- Lower half of a robot's folding mast, in plain view.
- Datum: its lower end; z up, y rearward from its middle, mm.
- It spans 331 between a socket below and a knee joint above. Both will follow its section. It folds into a channel 64 wide.
- Knee: plugs in from above, with M4 threads at z 317 in front, left and right.
- Socket: grips the lowest 28. Two M4 screws come through its back at z 9 and 21.5 and need threads here.
- A 6 mm square latch bar crosses from side to side at y 8; its top moves between z 4.5 and 9.
- Inside pass a 4 mm rod and a cable plug of 13.8 x 4.5.
- Bending: 15 N m, fore and aft.
- The upper mast uses the same section, 298 long.
- 2,000 a year.

Two lengths of one section per robot repay an extrusion die. 6063-T6 extrudes with a clean surface and anodises well.

The section is 54 x 40 mm with 2 mm walls. It has a flat stripe front and back between slanted facets, and the front stripe is sunk by 0.5 mm. Its second moment fore and aft is about 60,000 mm⁴, so 15 N m gives 15,000 × 20 / 60,000 = 5 MPa. It bends by 15,000 × 331 / (69,000 × 60,000) = 0.0012 rad. The knee holds the tubes 96 mm apart, so this moves the far end of the 298 mm upper tube by a further 0.0012 × 394 = 0.5 mm. Strength would allow less wall; 2 mm also gives clinch nuts a firm seat.

Those sit in two 5.4 mm holes in the back, because a tapped wall would give under three turns of M4. Three 4.3 mm holes pass the knee's screws. A notch 8 mm wide and 10 mm deep in both sides clears the latch bar by 1 mm.

The part in CadQuery (millimetres):

```python
"""Lower tube."""

import cadquery as cq

TUBE_W, TUBE_D, TUBE_WALL, STRIPE, FACET, TUBE_R = 54, 40, 2, 12, 7.5, 4
GROOVE = (11, 0.5)  # down the front stripe
LOWER_L = 397
FOOT_OFF = 8
SOCKET_SEAT = 20
SOCKET_SCREWS = (29, 41.5)
CLINCH_NUT = (7.9, 2, 5.4, 0.9)
TUBE_NOTCH = (8, 10)
LOWER_CUFF = 46
TUBE_SCREW_AT = 14

LOWER_TUBE_L = LOWER_L - LOWER_CUFF - SOCKET_SEAT


def mast_tube(length):
    w, d = TUBE_W / 2, TUBE_D / 2
    half = [(STRIPE / 2, -d), (w, FACET - d), (w, d - FACET), (STRIPE / 2, d)]
    return (
        cq.Workplane("XY")
        .polyline(half + [(-x, y) for x, y in reversed(half)])
        .close()
        .extrude(length)
        .edges("|Z and (>X or <X)")
        .fillet(TUBE_R)
        .faces("<Z or >Z")
        .shell(-TUBE_WALL)
        .cut(cq.Workplane("XY", origin=(0, -d, 0)).rect(GROOVE[0], 2 * GROOVE[1]).extrude(length))
    )


# The three screws round a tube: front, left and right
screw_z = LOWER_TUBE_L - TUBE_SCREW_AT
front_screw = cq.Workplane("XZ", origin=(0, -TUBE_D / 2, screw_z)).circle(4.3 / 2).extrude(-2 * TUBE_WALL)
side_screws = cq.Workplane("YZ", origin=(0, 0, screw_z)).circle(4.3 / 2).extrude(TUBE_W / 2, both=True)

clinch_nuts = (
    cq.Workplane("XZ", origin=(0, TUBE_D / 2, 0))
    .pushPoints([(0, z - SOCKET_SEAT) for z in SOCKET_SCREWS])
    .circle(CLINCH_NUT[2] / 2)
    .extrude(2 * TUBE_WALL)
)

notch = (
    cq.Workplane("YZ")
    .center(FOOT_OFF, 0)
    .rect(TUBE_NOTCH[0], 2 * TUBE_NOTCH[1])
    .extrude(TUBE_W, both=True)
)  # passes the latch bar

result = mast_tube(LOWER_TUBE_L).cut(front_screw).cut(side_screws).cut(clinch_nuts).cut(notch)
```
